We need the housing at the tip of a screwdriving head that guides a sprung nozzle and brings vacuum to it round the turning bit.

Heights are from the top of the nozzle's collar at rest, upward, in mm; all but the elbow is on one axis.

- Nozzle: collar 9.95 in diameter; it slides up 6 and must stop there.
- Spring on the collar: 8 outside, 16 long at rest.
- Bit: 3 in diameter, and 3.97 above 14.
- Bit seal: O-ring 3.8 x 1.5, from 18 to 20. Over it a pressed bush, 10 diameter and 6 long, kept by a snap ring of 0.8 wire.
- Below: a nut with M16 x 1 thread, its top face at 6.
- Above: a nose with 9 of M18 x 1 thread from 21 up, and a 5 thick lock ring under it; the depth must be adjustable.
- Vacuum elbow: M5, 3.5 of thread, 8 hexagon, facing front.

Up to 0.85 bar vacuum; 340 N at the nozzle's stop if the head runs on. 300 a year.

Everything but the port lies on one axis, so this is a turned part with a male thread at each end and a 23 mm waist between. Each end's thread and bores are cut in one chucking, so they run true to each other.

From below, a 10 mm bore takes the collar. It steps down to 8.5 mm at height 6, and that step is the nozzle's stop. The 8.5 mm room holds the spring up to its seat at 16. A 4.6 mm neck clears the bit. Above it come the seal's room, 6.5 x 2 mm, then the 10 mm seat for the bush, with a groove for the snap ring.

The port opens into the spring's room, above the highest place of the collar, so the nozzle never covers it. A milled flat, 9.4 mm wide, seats the elbow's hexagon.

The upper thread is 13 mm long with its relief, which leaves 1 mm below the lock ring for setting the depth. The material is aluminium 6061-T6, anodised.

CAD program (OpenSCAD, mm):

```openscad
// Vacuum body. z = 0 is its lower end, 4 below the top of the nozzle's collar at rest.
// BODY_Z, BUSH_Z and CAP_NUT_Z are heights in the whole machine.

$fn = 96;

NOSE_D = 23;
NOSE_THREAD = 18;
FINE_RELIEF = [1.6, 2];  // under the thread's diameter, length
BODY_Z = 378;
BODY_STEPS = [10, 19, 32];
PORT = [5, 4.5];  // M5 port
PORT_PITCH = 0.8;
PORT_H = 14.5;
PORT_FLAT = 10.5;
CAP_THREAD = 16;
BUSH_D = 10;
BUSH_L = 6;
SEAL_ROOM = [6.5, 2];
BUSH_Z = 402;
BUSH_RING = 0.8;  // snap ring DIN 7993 B10: wire
BUSH_GROOVE = 1;  // width of the ring's groove
CAP_NUT_Z = 368;
CAP_NUT_CONE = 6;
NOZZLE_LIFT = 6;
NOZZLE_COLLAR = [10, 8];
NOZZLE_BORE = 4.6;
NOZZLE_SPRING_L = 16;
NOZZLE_TOP = CAP_NUT_Z + CAP_NUT_CONE + NOZZLE_COLLAR[1];
NOZZLE_SPRING_D = 8;
eps = 0.01;

// Revolves the half section through points [diameter, z] about z.
module turned(points) {
    rotate_extrude()
        polygon([for (p = points) [p[0] / 2, p[1]]]);
}

// A cylinder of diameter d between two heights.
module bore(d, from, to) {
    translate([0, 0, from])
        cylinder(d = d, h = to - from);
}

// A chamfered thread with its relief, from the tip to the shoulder; s is the way along z.
function stud(d, tip, shoulder, s) =
    let (root = d - FINE_RELIEF[0], relief = shoulder - s * FINE_RELIEF[1])
    [
        [root, tip],
        [d, tip + s * FINE_RELIEF[0] / 2],
        [d, relief],
        [root, relief],
        [root, shoulder],
        [NOSE_D, shoulder]
    ];

function reversed(points) = [for (i = [len(points) - 1 : -1 : 0]) points[i]];

module vacuum_body_sleeve() {
    low = BODY_STEPS[0];
    high = BODY_STEPS[1];
    top = BODY_STEPS[2];
    stop = NOZZLE_TOP + NOZZLE_LIFT - BODY_Z;
    seat = NOZZLE_TOP + NOZZLE_SPRING_L - BODY_Z;
    bush = BUSH_Z - BODY_Z;
    seal = bush - SEAL_ROOM[1];
    spring = NOZZLE_SPRING_D + 0.5;

    outside = concat(
        stud(CAP_THREAD, 0, low, 1),
        reversed(stud(NOSE_THREAD, top, high, -1))
    );
    inside = [
        [NOZZLE_COLLAR[0], 0],
        [NOZZLE_COLLAR[0], stop],
        [spring, stop],
        [spring, seat],
        [NOZZLE_BORE, seat],
        [NOZZLE_BORE, seal],
        [SEAL_ROOM[0], seal],
        [SEAL_ROOM[0], bush],
        [BUSH_D, bush],
        [BUSH_D, top]
    ];
    turned(concat(outside, reversed(inside)));
}

module bush_ring_groove() {
    middle = BUSH_Z + BUSH_L + BUSH_RING / 2 - BODY_Z;
    bore(BUSH_D + BUSH_RING, middle - BUSH_GROOVE / 2, middle + BUSH_GROOVE / 2);
}

difference() {
    vacuum_body_sleeve();
    bush_ring_groove();

    // flat for the port
    translate([-NOSE_D / 2 - eps, -NOSE_D, BODY_STEPS[0] - eps])
        cube([NOSE_D + 2 * eps, NOSE_D - PORT_FLAT, BODY_STEPS[1] - BODY_STEPS[0] + 2 * eps]);

    // port, with its core hole through to the middle
    translate([0, -PORT_FLAT, PORT_H])
        rotate([90, 0, 0]) {
            bore(PORT[0], -PORT[1], eps);
            bore(PORT[0] - PORT_PITCH, -PORT_FLAT, eps);
        }
}
```
